This panel closes the upper side of a drill rig's cab round the door and holds a small rear side window; the cab's left and right sides take 80 a year. Measured back from the panel's front edge and down from the roof: 50 mm square pillars stand behind it, centred at 25, 815 and 1,105 mm; the door opening runs from 60 to 760 mm and starts 45 mm down; the lower body panels meet it 850 mm down ahead of the door and 720 mm down behind it; and two door hinges, 190 and 610 mm down, are welded on just behind the opening and carry a 40 kg door. The window's 5 mm glass is bonded from inside and must not touch a pillar.

Door, window and hinges keep their positions best if they share one sheet, so the panel is cut in one piece from 3 mm S355. It is flat, and the same blank turned over serves the other side.

In front of the door only a 60 mm strip is left, which lies over the front pillar. The opening's upper corners are rounded to 40 mm, where a shaking cab would start a crack. Behind the door, 125 mm of sheet remains before the window. The hinges sit there, with the middle pillar close behind to take the door's weight.

The window is 170 × 560 mm. The pillars leave 240 mm between them, and the glass laps the opening by 14 mm all round, so it is 198 mm wide and clears them by 31 and 11 mm. Its corners have a 30 mm radius, which glass cutters and adhesive both like.

The part in FreeCAD (millimetres):

```python
"""Side frame. x runs back and y runs up: the panel's front edge lies at x = CAB_Y, and the roof at y = CAB_TOP."""

import math
import FreeCAD as App
import Part
from FreeCAD import Vector

THIN = 3
CAB_Y = 1320
CAB_END = 2450
CAB_TOP = 2780
WAIST_Z = 1930
BELT_Z = 2060
DOOR_Y = (1380, 2080)
DOOR_Z = (1515, 2735)


def rounded_path(corners):
    """Lines and arcs through (x, y) corners; a third number rounds that corner."""
    points, runs = [Vector(c[0], c[1], 0) for c in corners], []
    for k, (corner, p) in enumerate(zip(corners, points)):
        if len(corner) < 3 or not corner[2]:
            runs.append((p, None, p))
            continue
        a, b = (points[k - 1] - p).normalize(), (points[(k + 1) % len(points)] - p).normalize()
        half = math.acos(a.dot(b)) / 2
        leg = corner[2] / math.tan(half)
        runs.append((p + a * leg, p + (a + b).normalize() * (corner[2] / math.sin(half) - corner[2]), p + b * leg))
    edges = []
    for k, (start, middle, end) in enumerate(runs):
        if middle is not None:
            edges.append(Part.Arc(start, middle, end).toShape())
        edges.append(Part.makeLine(end, runs[(k + 1) % len(runs)][0]))
    return edges


def outline(*corners):
    """A face through (x, y) corners; a third number rounds that corner."""
    return Part.Face(Part.Wire(rounded_path(corners)))


def span(x0, x1, y0, y1, r=0):
    return outline((x0, y0, r), (x1, y0, r), (x1, y1, r), (x0, y1, r))


QUARTER = (2290, 2400, 170, 560)


def quarter_window(lap):
    y, z, w, h = QUARTER
    return span(y - w / 2 - lap, y + w / 2 + lap, z - h / 2 - lap, z + h / 2 + lap, 30 + lap)


plate = outline((CAB_Y, WAIST_Z), (DOOR_Y[0], WAIST_Z), (DOOR_Y[0], DOOR_Z[1], 40), (DOOR_Y[1], DOOR_Z[1], 40), (DOOR_Y[1], BELT_Z), (CAB_END, BELT_Z), (CAB_END, CAB_TOP), (CAB_Y, CAB_TOP)).extrude(Vector(0, 0, THIN))
plate = plate.cut(quarter_window(0).extrude(Vector(0, 0, THIN)))

result = plate
Part.show(result)
```
